Design the planet carrier for the middle stage of a nutrunner's gearbox. Datum: its front face.

- It turns inside a ring gear, 51.5 mm across the tooth tips, between two thrust washers 21.8 mm apart. It has no bearing and must float.
- Four planets, 19.2 mm outside, on a 35.2 mm circle. Each is 12 mm long over its side washers.
- Their pins are 8 mm, nominally 20 mm long but up to 20.5, and mustn't touch the thrust washers.
- The next stage's sun is driven from the front: 22 teeth, module 0.8, topped to 18.4 mm over a 5.7 mm stub, with a shoulder that stops on the datum.
- This stage's own sun, 19.2 mm outside, enters from the rear and ends 6.3 mm from the datum.
- Torque out 49 N m, both ways, at up to 887 rpm.
- Quantity: 400 a year.

A one-piece cage keeps both ends of every pin in line without bolts or welds. It is turned from pre-hardened 42CrMo4, so nothing distorts after the pin holes are reamed. Each pin carries 49,000/(4 × 17.6) = 700 N.

At 50.5 mm outside it has 0.5 mm of room all round in the ring, and can float until the planets share the load. It is 21.7 mm long, so even a 20.5 mm pin lies below both faces.

Four windows, 12.2 x 21.6 mm, are milled from outside. Each planet drops in with its washers, with 0.2 mm of end play and 1.2 mm at each side, and its pin is then pressed into 7.98 mm holes.

The front cheek is 6 mm thick to hold the whole 5.7 mm stub in a broached spline, 0.03 mm tight on its major diameter. The rear cheek is 3.5 mm, with a 20.4 mm bore that lets the other sun through and gives the broach a clear way.

The part in FreeCAD (millimetres):

```python
"""Second carrier."""

import FreeCAD as App
import Part
from FreeCAD import Vector
import math

DOWEL_PRESS = 0.02


def polar(radius, angle, z=0):
    return Vector(radius * math.cos(math.radians(angle)), radius * math.sin(math.radians(angle)), z)


MODULE = 0.8
PRESSURE_ANGLE = 20
RING_TEETH = 66
SUN_TEETH = {1: 24, 2: 22, 3: 22}
PLANET_COUNT = {1: 3, 2: 4, 3: 4}
PLANET_TEETH = {stage: (RING_TEETH - teeth) // 2 for stage, teeth in SUN_TEETH.items()}
PIN_CIRCLE = {stage: MODULE * (SUN_TEETH[stage] + PLANET_TEETH[stage]) for stage in SUN_TEETH}
NEEDLE_CAGE = {1: (6, 9, 8), 2: (8, 11, 10), 3: (8, 11, 10)}
NEEDLE_ROWS = {1: 1, 2: 1, 3: 2}
PIN_D = {stage: cage[0] for stage, cage in NEEDLE_CAGE.items()}
SIDE_THICK, SIDE_RECESS, SIDE_PLAY = 1, 0.5, 0.1
SIDE_GAP = SIDE_THICK - SIDE_RECESS + SIDE_PLAY
FACE_WIDTH = {stage: NEEDLE_ROWS[stage] * cage[2] + 2 * SIDE_RECESS for stage, cage in NEEDLE_CAGE.items()}
CARRIER_D, HUB_LEN, WINDOW_CORNER, WINDOW_FLOOR, WINDOW_PLAY = 50.5, 3.5, 3, 7, 1.2
FRONT_CHEEK, REAR_CHEEK, CARRIER_BORE = {1: 5, 2: 6, 3: 9.5}, {1: 3.5, 2: 3.5, 3: 9}, {1: 21.6, 2: 20.4, 3: 23.6}
WINDOW_HEIGHT = {stage: width + 2 * SIDE_GAP for stage, width in FACE_WIDTH.items()}
WINDOW_WIDTH = {stage: MODULE * (teeth + 2) + 2 * WINDOW_PLAY for stage, teeth in PLANET_TEETH.items()}
CARRIER_LEN = {stage: FRONT_CHEEK[stage] + WINDOW_HEIGHT[stage] + REAR_CHEEK[stage] for stage in SUN_TEETH}
SUN_STUB_D = 18.4
SUN_PRESS = 0.03
SPLINE_TEETH, SPLINE_D = 28, 23.2
CARRIER_SPLINE = {1: (SUN_TEETH[2], SUN_STUB_D - SUN_PRESS), 2: (SUN_TEETH[3], SUN_STUB_D - SUN_PRESS), 3: (SPLINE_TEETH, SPLINE_D + 0.08)}  # teeth, major diameter


def section(outside, bore=()):
    """The half section of a turned piece; both profiles run from front to rear."""
    bore = bore or [(0, outside[0][1]), (0, outside[-1][1])]
    points = [Vector(d / 2, 0, z) for d, z in [*outside, *reversed(bore)]]
    return Part.Face(Part.makePolygon([*points, points[0]]))


def hole(d, depth, countersink):
    """What a drill takes out along -z."""
    profile = [(countersink + 0.2, 0.1), (d, (d - countersink) / 2), (d, -depth)]
    return section(profile).revolve(Vector(0, 0, 0), Vector(0, 0, 1), 360)


def flank(teeth, inner, outer, thicker, steps):
    """Points of an involute flank from the inner to the outer diameter: (radius, degrees from the tooth's middle)."""
    base, involute = MODULE * teeth / 2 * math.cos(math.radians(PRESSURE_ANGLE)), lambda angle: math.tan(angle) - angle
    half = (math.pi / 2 + thicker / MODULE) / teeth + involute(math.radians(PRESSURE_ANGLE))
    start = max(base, inner / 2)
    radii = [inner / 2] * (start > inner / 2) + [start + (outer / 2 - start) * (k / steps) ** 1.3 for k in range(steps + 1)]
    return [(r, math.degrees(half - involute(math.acos(min(base / r, 1))))) for r in radii]


def toothed(teeth, inner, outer, thicker, z=0):
    """A toothed disc with a tooth on +x; taken out of a ring, it leaves inner teeth."""
    side = flank(teeth, inner, outer, thicker, 2)
    edges = []
    for middle in (360 / teeth * k for k in range(teeth)):
        left, right = ([polar(r, middle + way * angle, z) for r, angle in side] for way in (1, -1))
        following = polar(inner / 2, middle + 360 / teeth - side[0][1], z)
        edges += [
            Part.LineSegment(right[0], right[1]).toShape(),
            Part.Arc(*right[-3:]).toShape(),
            Part.Arc(right[-1], polar(outer / 2, middle, z), left[-1]).toShape(),
            Part.Arc(left[-1], left[-2], left[-3]).toShape(),
            Part.LineSegment(left[1], left[0]).toShape(),
            Part.Arc(left[0], polar(inner / 2, middle + 180 / teeth, z), following).toShape(),
        ]
    return Part.Face(Part.Wire(edges))


def carrier_profiles(stage):
    pilot = MODULE * (CARRIER_SPLINE[stage][0] - 1.6)
    front, length, bore = FRONT_CHEEK[stage], CARRIER_LEN[stage], CARRIER_BORE[stage]
    return ([(CARRIER_D - 2 * 0.5, 0), (CARRIER_D, 0.5), (CARRIER_D, length - 0.5), (CARRIER_D - 2 * 0.5, length)],
            [(pilot + 2 * 0.4, 0), (pilot, 0.4), (pilot, front), (bore, front), (bore, length - 0.4), (bore + 2 * 0.4, length)])


def planet_angles(stage):
    return [360 / PLANET_COUNT[stage] * k for k in range(PLANET_COUNT[stage])]


stage = 2

teeth, major = CARRIER_SPLINE[stage]
cage = section(*carrier_profiles(stage)).revolve(Vector(0, 0, 0), Vector(0, 0, 1), 360)

window = Part.makeBox(CARRIER_D / 2, WINDOW_WIDTH[stage], WINDOW_HEIGHT[stage],
                      Vector(WINDOW_FLOOR, -WINDOW_WIDTH[stage] / 2, FRONT_CHEEK[stage]))
window = window.makeFillet(WINDOW_CORNER, [e for e in window.Edges if e.BoundBox.XLength > 1])
for angle in planet_angles(stage):
    cage = cage.cut(window.rotated(Vector(0, 0, 0), Vector(0, 0, 1), angle))
cage = cage.removeSplitter()

pin_hole = hole(PIN_D[stage] - DOWEL_PRESS, CARRIER_LEN[stage], countersink=PIN_D[stage] + 0.6)
for angle in planet_angles(stage):
    cage = cage.cut(pin_hole.translated(polar(PIN_CIRCLE[stage] / 2, angle, CARRIER_LEN[stage])))

spline = toothed(teeth, MODULE * (teeth - 1.8), major, 0, -HUB_LEN)
cage = cage.cut(spline.extrude(Vector(0, 0, HUB_LEN + CARRIER_LEN[stage])))

result = cage.removeSplitter()
Part.show(result)
```
